On the nose of a spraying drone stands an upright radar that needs a weatherproof wall its waves can pass, in sun, chemical mist and daily hosing. Measured up from a round seat 115 mm across, the radar's foot is a disc 8 mm high with an M108 x 1.5 outside thread, and its widest part above, 89 mm across, reaches 172 mm; a separate cap, 108 mm across at its rim, begins at 154 mm and needs a lip 2.5 mm high to centre on. Only wind and handling load it, and 20,000 are made a year.

ASA lets radar waves through and keeps its strength in sunlight, and a plain tube moulds on one core. Above the thread the wall is 3.2 mm thick, thinning to 2.6 mm at the cap, and free of ribs, so the radar looks through much the same thickness all round.

It screws straight on to the radar's foot with 9 mm of M108 x 1.5 thread, which needs no screws through the wall and no holes to seal. The thread itself is not watertight, though, and a bare rim on the seat would let the hose's water through to it, so a bead of neutral-cure silicone goes under the rim, all the way round, as the shell is screwed down. It also keeps the shell from working loose, and has to be cut before the shell can be unscrewed. The thread is cut on a lathe after moulding, so the mould needs no unscrewing core.

Outside, it tapers from 113 mm at the seat to 108 at the cap. The inside narrows upward as well, which lets the core out, and still clears the radar's head by about 7 mm. At the top the inner half of the wall rises 2.5 mm as a lip that centres the cap for welding.

The model, in OpenSCAD:

```openscad
// Radar shell. Heights are those of the whole drone: the seat lies at z = 797. The rim is bedded there in silicone, which is left out.

$fn = 240;
eps = 0.01;

RADAR_D = 113;
RADAR_Z = 797;
RADAR_SEAM = 951;

// Of a moulding's bore, before its thread is cut.
function core_radius(d, pitch) = d / 2 - 0.54 * pitch;

RADAR_THREAD = 108;
RADAR_PITCH = 1.5;
RADAR_THREAD_LENGTH = 9;
RADAR_TOP_R = RADAR_D / 2 - 2.5;
machined = true;

r = RADAR_D / 2;
bore = core_radius(RADAR_THREAD, RADAR_PITCH);

module shell() {
    translate([0, 0, RADAR_Z])
        rotate_extrude()
            translate([0, -RADAR_Z])
                polygon([
                    [bore + 0.08, RADAR_Z],
                    [r, RADAR_Z],
                    [RADAR_TOP_R, RADAR_SEAM],
                    [RADAR_TOP_R - 1.3, RADAR_SEAM],
                    [RADAR_TOP_R - 1.35, RADAR_SEAM + 2.5],
                    [RADAR_TOP_R - 2.6, RADAR_SEAM + 2.5]
                ]);
}

module chase() {
    translate([0, 0, RADAR_Z - eps])
        cylinder(d = RADAR_THREAD, h = RADAR_THREAD_LENGTH + eps);
}

difference() {
    shell();
    if (machined)
        chase();
}
```
